On the outside of a track beam, a slot lets the tensioner's block be moved along and clamped, and something must spread the screws' force and keep soil out of the slot. Measured from the slot's centre, the slot is 26.5 mm long and 5.5 mm high, in a 2 mm steel wall. Two M5 button-head screws, 12 mm apart along it with heads 9.5 mm across, move together up to 4.5 mm either way. Each is tightened to 5 N m, which presses with about 5 kN. The screws are 12 mm long and need 8 mm of thread in the block behind the wall. The place is exposed to mud and knocks, and 400 a year are required.

The plate moves with the screws, so its length follows from the ends of their travel. The slot's far end is then 13.25 + 4.5 = 17.75 mm from the plate's centre. A plate 38 mm long reaches 19 mm and still laps the slot by 1.25 mm.

Its 14 mm width bears on 4.25 mm of wall above and below the slot, where a bare screw head would have only 2 mm. The thickness is 2 mm, which together with the wall leaves the 12 mm screws their 8 mm of thread. It is laser-cut from S235, with 2 mm corner radii and two 5.5 mm holes, then tumbled and blackened. Tumbling takes off the burrs, so it lies flat and doesn't scratch the beam's paint more than clamping must.

CAD program (build123d, mm):

```python
"""Clamp plate."""

from build123d import *

CLEAR = {2: 2.4, 2.5: 2.9, 3: 3.4, 5: 5.5}  # clearance holes by thread
SHEET = 2
CLAMP_PLATE = (14, 38)
CLAMP_SCREW = (5, 12)
CLAMP_SCREW_Y = 6
CLAMP_HOLES = [(0, -CLAMP_SCREW_Y), (0, CLAMP_SCREW_Y)]

with BuildPart() as plate:
    with BuildSketch():
        RectangleRounded(*CLAMP_PLATE, 2)
        with Locations(CLAMP_HOLES):
            Circle(CLEAR[CLAMP_SCREW[0]] / 2, mode=Mode.SUBTRACT)
    extrude(amount=SHEET)

result = plate.part
```
